- Function: one sheet of the outer ring that closes the magnetic circuit of a servo motor's stator, 240 mm long.
- Inner neighbour: a star of twelve teeth, 13 mm wide, centred at 15°, 45° and so on. Each tooth has shoulders 78.95 mm from the axis and ends in a dovetail, 6.9 mm wide at the neck and 8.9 mm at its end, 81.95 mm out.
- Insulated coils sit on the teeth already. Up to 18.5 mm to either side of a tooth's centreline they reach 78.9 mm out along it; from there to 20.5 mm they reach 78.2.
- The ring slides over teeth and coils along the axis.
- Outer neighbour: an aluminium housing with a 174.75 mm bore, shrunk on hot. It takes 183.3 Nm of peak torque and the stator's heat.
- Yearly need: 960,000.

The ring has to pass over finished coils, so its inner edge is a twelve-sided polygon, 79 mm from the axis at each tooth. That clears the insulation by 0.1 at its closest. The corners between teeth are rounded to R10.

Each side has a dovetail socket, 7 wide at the mouth and 9 at the floor, 0.05 larger than the tooth all round. The housing's squeeze closes that play at the shoulders.

The finished outside is 175, which makes the shrink fit 0.25. Half of a 13 mm tooth's flux turns each way, and the ring keeps about 6.1 mm between teeth to carry it, close to the 6.5 of half a tooth.

I stamp it from 0.5 mm M400-50A with bonding varnish. A compound die cuts both edges in one stroke. The bonded stack is ground outside, because the shrink fit can't live with the steps between loose sheets. A sheet stamped at the finished 175 would leave nothing to grind, so grinding would eat into the 0.25 of shrink. The die therefore cuts the outside at 175.4; the stack is then ground to 175, which takes 0.2 off each side.

CAD program (CadQuery, mm):

```python
"""Yoke lamination."""

import math
import cadquery as cq

LAMINA = 0.5
STATOR_D = 175
GRIND = 0.2  # left on each side; the bonded stack is ground to STATOR_D
TEETH = 12
SLOT_BOTTOM = 79
SLOT_R = 10
DOVETAIL_NECK, DOVETAIL_HEAD, DOVETAIL_H, PUNCH_R = 7, 9, 3, 0.4
DOVETAIL_LAND = 0.6  # straight at head and neck, so the punches have no acute corners
TOOTH_ANGLES = [360 / TEETH * (k + 0.5) for k in range(TEETH)]


def both_sides(half):
    return [*((x, -y) for x, y in half[::-1]), *half]


def dovetail():
    """The punch for a tooth's end, reaching from its head into the bore."""
    top, head, neck = SLOT_BOTTOM + DOVETAIL_H, DOVETAIL_HEAD / 2, DOVETAIL_NECK / 2
    half = [
        (top, head),
        (top - DOVETAIL_LAND, head),
        (SLOT_BOTTOM + DOVETAIL_LAND, neck),
        (SLOT_BOTTOM - DOVETAIL_H, neck),
    ]
    return (
        cq.Workplane("XY")
        .polyline(both_sides(half))
        .close()
        .extrude(LAMINA)
        .edges("|Z and >X")
        .fillet(PUNCH_R)
    )


# The yoke's inner edge is flat behind each tooth, with a corner in the middle of each slot
bore = (
    cq.Workplane("XY")
    .polygon(TEETH, 2 * SLOT_BOTTOM / math.cos(math.pi / TEETH))
    .extrude(LAMINA)
    .edges("|Z")
    .fillet(SLOT_R)
)

lamination = cq.Workplane("XY").circle(STATOR_D / 2 + GRIND).extrude(LAMINA).cut(bore)

punch = dovetail()
for angle in TOOTH_ANGLES:
    lamination = lamination.cut(punch.rotate((0, 0, 0), (0, 0, 1), angle))

# The neck corners are the upright edges nearest the axis
lamination = (
    lamination.edges("|Z")
    .filter(lambda e: math.hypot(e.Center().x, e.Center().y) < SLOT_BOTTOM + DOVETAIL_LAND / 2)
    .fillet(PUNCH_R)
)

result = lamination
```
